On top of a robot's torso sits the piece that carries the neck. Its datum is the neck's pan axis at the top of the torso sides, which are 10 mm thick, centred 77 mm to left and right, and have M4 threads in their top edges 29 mm ahead of and 31 mm behind the axis. The neck actuator, 42 mm across, stands on it with four M3 threads on a 33 mm circle and can put 7 N m into it in any direction; two 3 mm cables come up close beside it on the right, and covers need M3 threads at 78 mm either side, 7 mm ahead, and at 62 mm either side, 19 mm ahead, for screws that reach 5.5 mm in. Dry, indoors, 100 a year.

A flat bridge between the two torso sides is enough. It is milled from 6061, 166 × 74 mm and 6 mm thick.

The cover screws help to set the thickness: they reach 5.5 mm in, and the outer pair stands right over the torso sides, so 6 mm lets them seat before they touch the metal below.

A 16 × 38 mm window beside the actuator passes both cables. It is also the weakest place. A 7 N m sideways push splits to 3.5 N m on each side of the actuator, about 2.4 N m at the window. The 36 mm of plate left there has a section modulus of 36 × 6² / 6 = 216 mm³, so the stress is 11 MPa.

Four countersunk M4 screws hold the plate to the sides. Their heads reach 81.5 mm out, so the plate runs on to 83 mm and keeps a whole rim round them. The actuator's screws come from below.

The model, in CadQuery:

```python
"""Neck plate. It lies on the torso sides' top, z = 0; the pan axis stands at x = 0, y = 43. The front is -y, the robot's right -x."""

import cadquery as cq

NECK_Y = 43
CLEAR = {3: 3.4, 4: 4.5}
TORSO_IN = 72
TORSO_OUT = 82
NECK_PLATE_T = 6
ROOF_SCREWS = (14, 74)
SERVO_CIRCLE = 33


def slot(u0, u1, v0, v1, r):
    return (
        cq.Workplane("XY")
        .center((u0 + u1) / 2, (v0 + v1) / 2)
        .rect(u1 - u0, v1 - v0)
        .extrude(NECK_PLATE_T)
        .edges("|Z")
        .fillet(r)
    )


SIDE_X = (TORSO_IN + TORSO_OUT) / 2
VEST_FIXINGS = [(SIDE_X + 1, 36), (-SIDE_X - 1, 36)]
BIB_FIXINGS = [(x, 24) for x in (62, -62)]

plate = slot(-TORSO_OUT - 1, TORSO_OUT + 1, 7, 81, 4).cut(slot(-40, -24, 28, 66, 7))
plate = (
    plate.faces(">Z")
    .workplane(origin=(0, 0, 0))
    .pushPoints([(x, y) for x in (SIDE_X, -SIDE_X) for y in ROOF_SCREWS])
    .cskHole(CLEAR[4], 2 * 1.12 * 4, 90)
)
plate = (
    plate.faces(">Z")
    .workplane(origin=(0, NECK_Y, 0))
    .polarArray(SERVO_CIRCLE / 2, 45, 360, 4)
    .hole(CLEAR[3])
)
plate = (
    plate.faces(">Z")
    .workplane(origin=(0, 0, 0))
    .pushPoints(VEST_FIXINGS + BIB_FIXINGS)
    .hole(3)
)

result = plate
```
